On our robot arm the belts are tightened by pushing each joint's bearing head away from the end of its link. Two M5 set screws back out of the link's end for this, 10 mm either side of the middle, with their socket ends foremost. We need something for them to push against.

It lies on the floor of the head's socket, a pocket of 40.3 x 20.3 mm. Between that floor and the link's end there are 4 mm, and the screws need at least 2 of them to work in.

A 2.5 mm hex key reaches the screws through the head, by holes in the socket's floor in line with them. These are 4 mm wide in the printed plastic heads and 5 mm in the aluminium ones. Together the two screws push with up to 400 N. Forty a year.

Without a plate, the 5 mm screws would run straight up the 5 mm key holes of the aluminium heads. In the plastic ones only their chamfers would catch, on the edges of the 4 mm holes.

The plate is laser-cut from 1.5 mm stainless 304 sheet and stays flat. That leaves 2.5 mm of the gap for the screws.

It measures 40 x 20 mm with 1.5 mm corners, so it drops into the pocket and cannot shift sideways. It covers the whole floor and spreads the push over it.

Two 3.2 mm holes, 20 mm apart, line up with the screws. A 2.5 mm key is 2.9 mm across its corners and goes through. The screw's end cannot. It is chamfered down to the root of its thread, about 4 mm, and bears on the ring between 3.2 and 4 mm. At 200 N a screw that is 200 / 4.5 = 44 MPa, which steel takes without a mark.

CAD program (FreeCAD, mm):

```python
"""Jack plate. Lies on the floor of a head's socket and spreads the jacks' push; the key goes through its holes"""

import FreeCAD as App
import Part
from FreeCAD import Vector

WIDE, THIN, PROFILE_R = 40, 20, 1.5  # the plate's outline and corners, the same as the link's section
SLOT_OFF = 10
JACK_T = 1.5
JACK_KEY_D = 3.2

plate = Part.makeBox(WIDE, THIN, JACK_T, Vector(-WIDE / 2, -THIN / 2, 0))
corners = [e for e in plate.Edges if abs(e.Length - JACK_T) < 1e-6]
plate = plate.makeFillet(PROFILE_R, corners)

holes = [Part.makeCylinder(JACK_KEY_D / 2, JACK_T + 2, Vector(x, 0, -1)) for x in (-SLOT_OFF, SLOT_OFF)]
plate = plate.cut(holes)

result = plate
Part.show(result)
```
